A small screwed cover on a rover's front closes the opening to a data socket. Dust must not creep in between cover and skin.

- Opening in the skin: 54 x 30 mm, corner radius 4.
- Cover: 82 x 52 mm, corner radius 4, on the same centre.
- Four M3 screws at (±35.5, ±20.5) from that centre pass through the joint.
- Cover and skin are to stand 1 mm apart; neither has a stop that sets this gap.
- Both faces are anodised sheet, flat but not machined.
- The cover is opened a few times a year, and the seal should survive that.
- Fine abrasive dust and splashes, IP54; no pressure.
- Two a year.

Sheet faces aren't true enough for a hard gasket, and four light screws can't squeeze one. Soft closed-cell foam follows the faces and takes up no water. I choose 1.5 mm, which the 1 mm gap compresses by a third.

The outline is the cover's, 82 x 52 mm, and the window is the opening's, 54 x 30. That leaves a band 14 mm wide at the ends and 11 mm along the sides, unbroken all round. The screw holes are 6.5 mm, and at least 2.25 mm of foam remains between each hole and the outer edge.

The foam alone can't hold the 1 mm gap. To squeeze soft foam by a third takes some 50 N a screw, but a tight M3 pulls with several hundred, and would crush it until it no longer springs back. Holes of 3.8 mm would clear the threads, but leave no room for a stop. At 6.5 mm each takes a stainless washer round the screw, 6 mm across and 1 mm thick, on which the cover comes to rest. A little glue holds each washer to the skin, so that none drops out when the cover is opened.

For two a year a cutting die would never pay. A laser cuts outline, window and holes from sheet in one go. The foam must be free of chlorine, such as EPDM: neoprene and PVC give off hydrogen chloride under a laser.

The model, in CadQuery:

```python
"""Port gasket."""

import cadquery as cq

WASHER_HOLE = 6.5  # round each screw, for a washer 6 across and 1 thick on which the cover rests


def grid(xs, ys):
    return [(x, y) for x in xs for y in ys]


PLATE_L = 82
PLATE_H = 52
PLATE_SCREWS = grid((-35.5, 35.5), (-20.5, 20.5))
PORT_L = 54
PORT_H = 30
PORT_GASKET_T = 1.5


def face_plate(thickness):
    return (
        cq.Workplane("XY")
        .box(PLATE_L, PLATE_H, thickness, centered=(True, True, False))
        .edges("|Z")
        .fillet(4)
        .faces(">Z")
        .workplane(origin=(0, 0, 0))
        .pushPoints(PLATE_SCREWS)
        .hole(WASHER_HOLE)
    )


port = (
    cq.Workplane("XY")
    .box(PORT_L, PORT_H, PORT_GASKET_T, centered=(True, True, False))
    .edges("|Z")
    .fillet(4)
)

result = face_plate(PORT_GASKET_T).cut(port)
```
